An energy chain runs beside a camera track and feeds the dolly. One bracket design must hold both its ends: the moving end on the dolly's deck and the fixed end on a track sleeper.

Distances are measured sideways from the track's centre line.
- Chain: 70 mm wide, centred at 440 mm. Its end bracket has a flat foot with two M5 screws 42 mm apart across the chain, put in from above.
- Deck: flat, ends at 380 mm; M6 threads at 352 and 310 mm.
- Sleeper: a tube lying across the track, open at 345 mm, 64 mm wide and 19 mm high inside. An M6 screw passes up through it into the rail at 310 mm.
- Pull of the chain: about 50 N along the track, either way.
- Outdoor use; 20 pieces a year.

Both places have an M6 screw at 310 mm, so one flat plate can serve both. I cut it by laser from 4.76 mm mild steel, 181 mm long and 62 mm wide, then tap and paint it.

The width comes from the sleeper. The plate slides 51 mm into the tube with 1 mm to spare on each side. There a single screw holds it, and the tube's walls keep the chain's pull from turning it. On the deck the second hole, at 352 mm, does that job.

The chain's two M5 threads are cut in the plate itself. At 4.76 mm they have six turns, so nobody has to hold a nut close to the floor. The plate runs out to 475 mm, the chain's outer edge, and its corners are rounded to 5 mm. The load is small; handling and thread depth set the thickness.

The part in build123d (millimetres):

```python
"""Chain plate."""

from build123d import *

CLEAR = {3: 3.4, 4: 4.5, 5: 5.5, 6: 6.6, 8: 9.0, 10: 11.0}
GAUGE = 620
CHAIN_X = -440
CHAIN_W = 70
CHAIN_BOLT_PITCH = 42
CHAIN_PLATE_W, CHAIN_PLATE_T, CHAIN_PLATE_XS = 62, 4.76, (-352, -GAUGE / 2)  # one plate holds each end of the chain
X, Y, Z = Vector(1, 0, 0), Vector(0, 1, 0), Vector(0, 0, 1)
DOWN = (Align.CENTER, Align.CENTER, Align.MAX)
CUT = Mode.SUBTRACT


def facing(point, way, across=None):
    """A place whose z axis points along way: a hole's mouth, a screw's seat."""
    return Plane(origin=point, z_dir=way, x_dir=across or (Y if abs(Vector(way).X) > 0.9 else X)).location


def on(z, points, way=Z):
    return [facing((x, y, z), way) for x, y in points]


def holes(places, d, depth, lead_in=0):
    with Locations(*places):
        Cylinder(d / 2, depth, align=DOWN, mode=CUT)
        if lead_in:
            Cone(d / 2, d / 2 + lead_in, lead_in, align=DOWN, mode=CUT)


def outline(points, plane=Plane.XY):
    """A closed figure. A third number rounds that corner, or chamfers it if it is negative."""
    if sum(a[0] * b[1] - b[0] * a[1] for a, b in zip(points, [*points[1:], points[0]])) < 0:
        points = points[::-1]
    with BuildSketch(plane) as figure:
        Polygon(*[tuple(p[:2]) for p in points], align=None)
        for x, y, *size in points:
            if size and size[0]:
                corner = figure.vertices().sort_by_distance((x, y, 0))[0]
                fillet(corner, size[0]) if size[0] > 0 else chamfer(corner, -size[0])
    return figure.sketch


def panel(x0, x1, y0, y1, r=0, plane=Plane.XY):
    return outline([(x0, y0, r), (x1, y0, r), (x1, y1, r), (x0, y1, r)], plane)


CHAIN_BOLTS = [(CHAIN_X + s * CHAIN_BOLT_PITCH / 2, 0) for s in (-1, 1)]

with BuildPart() as plate:  # it lies on the dolly's deck, or is pushed into a sleeper's end
    extrude(panel(CHAIN_X - CHAIN_W / 2, CHAIN_PLATE_XS[1] + 16, -CHAIN_PLATE_W / 2, CHAIN_PLATE_W / 2, 5), CHAIN_PLATE_T)
    holes(on(CHAIN_PLATE_T, [(x, 0) for x in CHAIN_PLATE_XS]), CLEAR[6], CHAIN_PLATE_T)
    holes(on(CHAIN_PLATE_T, CHAIN_BOLTS), 5, CHAIN_PLATE_T)

result = plate.part
```
